- Closes a service opening in the curved nose of a camera carriage that runs outdoors at up to 19.5 m/s, rain included.
- Datum: the centre of the opening, on the nose skin. The skin's outside has a radius of 1,201.5 mm and curves along the carriage only.
- Opening: 148 mm along the curve, 290 mm across, corners of 10 mm.
- Eight M4 threads in the skin: at 84 mm each way along the curve, three each at -110, 0 and 110 mm across; and at 0 along, 155 mm to each side.
- A foam seal, 3 mm thick when free, lies between skin and hatch. Spacers 2 mm high and 8 mm across stand round the screws and set its squeeze.
- The curved area of the skin is 209 mm long and 380 mm wide.
- Four a year. It must come off and go back without losing its shape.

A flat cover won't seal here. Over the hatch's length the skin falls away by 94² / (2 x 1,203.5) = 3.7 mm at each end, more than the whole seal, but the screws would draw so thin a sheet down. At their 84 mm it has to give 2.9 mm. That takes 3 x 70,000 x 93 x 2.9 / 84³ = 96 N from the three screws at each end and stresses the sheet to 96 x 84 / 124 = 65 MPa, a third of its yield, so it would spring flat again when it comes off. But its corners would stay up. They lie 45 mm outside the last end screws, in line with the two side screws, whose spacers alone hold up the middle. To bend across there instead, the sheet takes 70,000 x 53 x 2.9 / (45² x (110 / 4 + 45 / 3)) = 125 N at each side screw, against 96 N to bend along, so it does some of both. That leaves the corners about 2.9 x 96 / (96 + 125) = 1.3 mm high, and the foam is squeezed by only 1 mm. So the sheet is rolled to an inside radius of 1,203.5 mm, which is the skin plus the 2 mm of squeezed foam.

Wind load is small: 230 Pa at full speed on 0.06 m² is 14 N. A 1.5 mm sheet of 5052 carries that, rolls easily and stands the weather. It is laser cut flat with its holes, then rolled, and needs no tool of its own.

At 188 x 330 mm it overlaps the opening by 20 mm all round, which gives the foam its land. Neighbouring screws are at most 110 mm apart, to keep the edge down on the foam. The holes are 4.5 mm, and the corners have the opening's 10 mm radius.

The part in CadQuery (millimetres):

```python
"""End hatch. The origin is the middle of the opening on the underside of the nose skin, 1.5 mm below its outside; x runs along the curve, z outward."""

from math import cos, degrees, sin
import cadquery as cq

SKIN_T = 1.5
NOSE_TOP = [(1200, -10), (290, -22)]  # radius, angle
HATCH_W, HATCH_LAP, HATCH_R = 330, 20, 10
GASKET_T = 2
END_HATCH_L = 188
HATCH_EDGE_Y = (HATCH_W - HATCH_LAP) / 2
END_HATCH_SCREWS = [(s * (END_HATCH_L - HATCH_LAP) / 2, y) for s in (-1, 1) for y in (-110, 0, 110)] + [(0, s * HATCH_EDGE_Y) for s in (-1, 1)]
CLEAR = {3: 3.4, 4: 4.5, 5: 5.5, 6: 6.6, 8: 9, 10: 11, 12: 13.5, 16: 17.5}


def on_crown(r, along, across=0, lift=0):
    """A place on a rolled sheet whose underside has radius r and its crown at the origin."""
    return cq.Location((0, across, -r), (0, 1, 0), degrees(along / r)) * cq.Location((0, 0, r + lift))


CROWN_R = NOSE_TOP[0][0]
END_HATCH_SPOTS = [on_crown(CROWN_R, x, y) for x, y in END_HATCH_SCREWS]
lift = SKIN_T + GASKET_T
t = SKIN_T

half = END_HATCH_L / 2 / CROWN_R  # radians
under = CROWN_R + lift
over = under + t

part = (
    cq.Workplane("XZ", origin=(0, 0, -CROWN_R))
    .moveTo(-under * sin(half), under * cos(half))
    .threePointArc((0, under), (under * sin(half), under * cos(half)))
    .lineTo(over * sin(half), over * cos(half))
    .threePointArc((0, over), (-over * sin(half), over * cos(half)))
    .close()
    .extrude(HATCH_W / 2, both=True)
    .edges("%LINE and #Y")
    .fillet(HATCH_R)
)

drill = cq.Workplane("XY").circle(CLEAR[4] / 2).extrude(6).val()
for spot in END_HATCH_SPOTS:
    part = part.cut(cq.Workplane(obj=drill.moved(spot)))

result = part
```
